Two upright walls carry the drawers of a delivery robot, one at each side. Design one part number for both. The datum is the floor plate's top, midway along the wall; its inner face is 170 mm from the robot's middle.
- Floor plate: M4 threads 22 mm inboard of that face, at 0 and ±120 mm.
- Two drawer slides on the inner face, 58 and 358 mm up, with M4 screws at 0 and ±130. Their runners are screwed on through the wall at ±105.
- Shelves: M4 at ±124, 312 and 541 mm up.
- Outer shells, 3.5 mm screws from inside: ±112 at 128, 258, 408 and 508 mm; ±106 at 319 mm.
- Lights' leads: through the wall in a grommet for a 14 mm hole, at 0, 332 mm up.
- A hand must reach the ear's screws from inside, 526 and 539 mm up.

An open drawer loads each wall with 52 N, 300 mm ahead of its middle. Outward there is 8 mm of room. 4,000 a year.

Everything here is holes in a flat wall plus one foot, so I take 2 mm DC01 sheet, laser cut, with a single bend. A press tool would freeze a hole pattern that serves so many neighbours.

The wall is 292 mm long and 548 mm high, with a 32 mm foot turned inward onto the floor plate. All holes lie symmetrically fore and aft. Half a turn therefore makes the right wall a left one.

The open drawer's 52 N at 300 mm goes into slide screws 260 mm apart: about 60 N up and down from the moment, plus the weight. Pressed-in nuts in 5.4 mm holes take that, and they stand only 2 mm out on the shell side. Holes of 12 mm let a driver through to the runners' screws.

Two openings, 176 mm wide, save weight; the upper one gives the hand its way to the ear. A 14 mm hole with a grommet passes the lights' leads. Zinc plating finishes it.

The part in CadQuery (millimetres):

```python
"""Side plate, drawn where it stands in the robot: z counts from the ground, with the floor plate's top at 337, and x from the robot's middle, with the wall's inner face at 170."""

import cadquery as cq

BELT_Z = 649
SHEET = 2
FLOOR_TOP = 337
SMALL_GROMMET_D = 14
SIDE_X = 170
SIDE_Y = 146
FRAME_TOP = 885
BAY_PITCH = 300
TOP_SHELF = 867
CARRIER_Z = 375
SLIDE_Z = CARRIER_Z + 20
CLEAR, CLOSE = {3: 3.4, 4: 4.5, 5: 5.5, 6: 6.6}, {3.5: 3.8, 4: 4.2}
CLINCH = {3: 4.2, 4: 5.4}
ACCESS_D = 12  # a straight driver's way through a plate
SIDES = (1, -1)
BAYS = (0, BAY_PITCH)
SIDE_FEET = [(SIDE_X - 22, y) for y in (-120, 0, 120)]
SHELF_LEVELS = (BELT_Z, TOP_SHELF + 11)
SHELF_SIDE_Y = (-124, 124)
SLIDE_HOLES = (-130, 0, 130)
RUNNER_HOLES = (-105, 105)
LOWER_BOSSES = [(s * 112, z) for s in SIDES for z in (465, 595)]
UPPER_BOSSES = [(s * 112, z) for s in SIDES for z in (745, 845)]
BELT_BOSSES = [(s * 106, BELT_Z + 7) for s in SIDES]
SIDE_GROMMETS = [(0, BELT_Z + 20)]


def holes_x(points, d):
    """Drills for the wall, at points (y, z)."""
    return cq.Workplane("YZ", origin=(SIDE_X - 1, 0, 0)).pushPoints(points).circle(d / 2).extrude(SHEET + 2)


def window(low, high):
    """A round-cornered opening in the wall, from z = low to high."""
    return (
        cq.Workplane("YZ", origin=(SIDE_X - 1, 0, (low + high) / 2))
        .rect(2 * 88, high - low)
        .extrude(SHEET + 2)
        .edges("|X")
        .fillet(12)
    )


SHELF_SIDE_HOLES = [(y, z) for z in SHELF_LEVELS for y in SHELF_SIDE_Y]
SLIDE_SCREWS, RUNNER_SCREWS = [[(y, SLIDE_Z + bay) for bay in BAYS for y in row] for row in (SLIDE_HOLES, RUNNER_HOLES)]

# The folded sheet, with an inside radius of one thickness
part = (
    cq.Workplane("XZ")
    .moveTo(SIDE_X - 30, FLOOR_TOP)
    .lineTo(SIDE_X - SHEET, FLOOR_TOP)
    .tangentArcPoint((SIDE_X + SHEET, FLOOR_TOP + 2 * SHEET), relative=False)
    .lineTo(SIDE_X + SHEET, FRAME_TOP)
    .lineTo(SIDE_X, FRAME_TOP)
    .lineTo(SIDE_X, FLOOR_TOP + 2 * SHEET)
    .tangentArcPoint((SIDE_X - SHEET, FLOOR_TOP + SHEET), relative=False)
    .lineTo(SIDE_X - 30, FLOOR_TOP + SHEET)
    .close()
    .extrude(SIDE_Y, both=True)
)

part = part.cut(window(430, 610)).cut(window(730, 853))  # the upper one gives reach to the ear's screws

feet = cq.Workplane("XY", origin=(0, 0, FLOOR_TOP - 1)).pushPoints(SIDE_FEET).circle(CLEAR[4] / 2).extrude(SHEET + 2)
part = (
    part.cut(feet)
    .cut(holes_x(SHELF_SIDE_HOLES, CLEAR[4]))
    .cut(holes_x(LOWER_BOSSES + UPPER_BOSSES + BELT_BOSSES, CLOSE[4]))
    .cut(holes_x(SLIDE_SCREWS, CLINCH[4]))
    .cut(holes_x(RUNNER_SCREWS, ACCESS_D))
    .cut(holes_x(SIDE_GROMMETS, SMALL_GROMMET_D))  # leads of the lights
)

result = part
```
